Eight of these stand round the fire can of a bee smoker. They keep hands and hive walls off hot metal, and the can stands on them. Heights are from the ground, radii from the can's axis.

- Can: outside radius 51 mm, plain up to 168 mm. Its flat underside must sit 2.6 mm up. A seam round its foot reaches radius 52.6 mm, up to a height of 5 mm.
- Four hoops of 2.6 mm wire, 60.4 mm in centre radius, go round the outside at 28, 45, 117 and 149 mm. They are welded on and should sink in by about 0.2 mm.
- The top must not leave a free end that catches on gloves, and should centre the can.
- The cage is pushed on from below. Its hoops are open at the back, so that it can spring over the seam.
- Smoker and fuel weigh 12 N.
- Can at 250 °C, wet grass.
- 240,000 a year, so every operation counts.

A single bent wire can be stand-off, foot and spacer at once. At 240,000 a year it should come off a CNC wire bender in one cycle, with only welding and zinc plating to follow. Mild steel wire, 2.6 mm thick, gives the can's height above the ground directly, and matches the hoops for resistance welding.

The straight part stands at radius 58 mm. With the hoops' centres at 60.4 mm, the wires then overlap by the 0.2 mm that the weld needs. Below, a bend of 7 mm carries the wire round the can's seam, and a 16 mm foot runs in under the can. The weight goes straight through the wire's thickness into the ground.

Above the top hoop, from 152 mm, the wire leans in and ends against the can at 163 mm. So there is no free end to catch a glove, and the tips together centre the can. They stand 1.6 mm inside the seam's edge, so the cage has to spring out by that much a side as it is pushed on, which its open hoops allow. The cut ends are chamfered by 0.3 mm.

The model, in CadQuery:

```python
"""Upright."""

import math

import cadquery as cq

WIRE, WIRE_END = 2.6, 0.3  # guard; its cut ends are chamfered
BARREL_R = 51  # the can's outside
CAGE_R = 58
FOOT_L = 16
FOOT_BEND, WIRE_BEND = 7, 4.5
KNEE_Z, TIP_Z = 152, 163
TIP_R = BARREL_R + WIRE / 2 - WIRE_END  # the tips bear on the barrel


def upright_line():
    lean = math.atan2(CAGE_R - TIP_R, TIP_Z - KNEE_Z)
    setback = WIRE_BEND * math.tan(lean / 2)  # from the knee to the ends of its bend
    return (
        cq.Workplane("XZ")
        .moveTo(FOOT_L - CAGE_R, WIRE / 2)
        .lineTo(FOOT_BEND - CAGE_R, WIRE / 2)
        .tangentArcPoint((-CAGE_R, WIRE / 2 + FOOT_BEND), relative=False)
        .lineTo(-CAGE_R, KNEE_Z - setback)
        .tangentArcPoint(
            (-CAGE_R + setback * math.sin(lean), KNEE_Z + setback * math.cos(lean)),
            relative=False,
        )
        .lineTo(-TIP_R, TIP_Z)
    )


line = upright_line()

rod = (
    cq.Workplane("ZY", origin=(FOOT_L - CAGE_R, 0, WIRE / 2))
    .circle(WIRE / 2)
    .sweep(line)
    .faces("%PLANE")
    .edges()
    .chamfer(WIRE_END)
)

result = rod
```
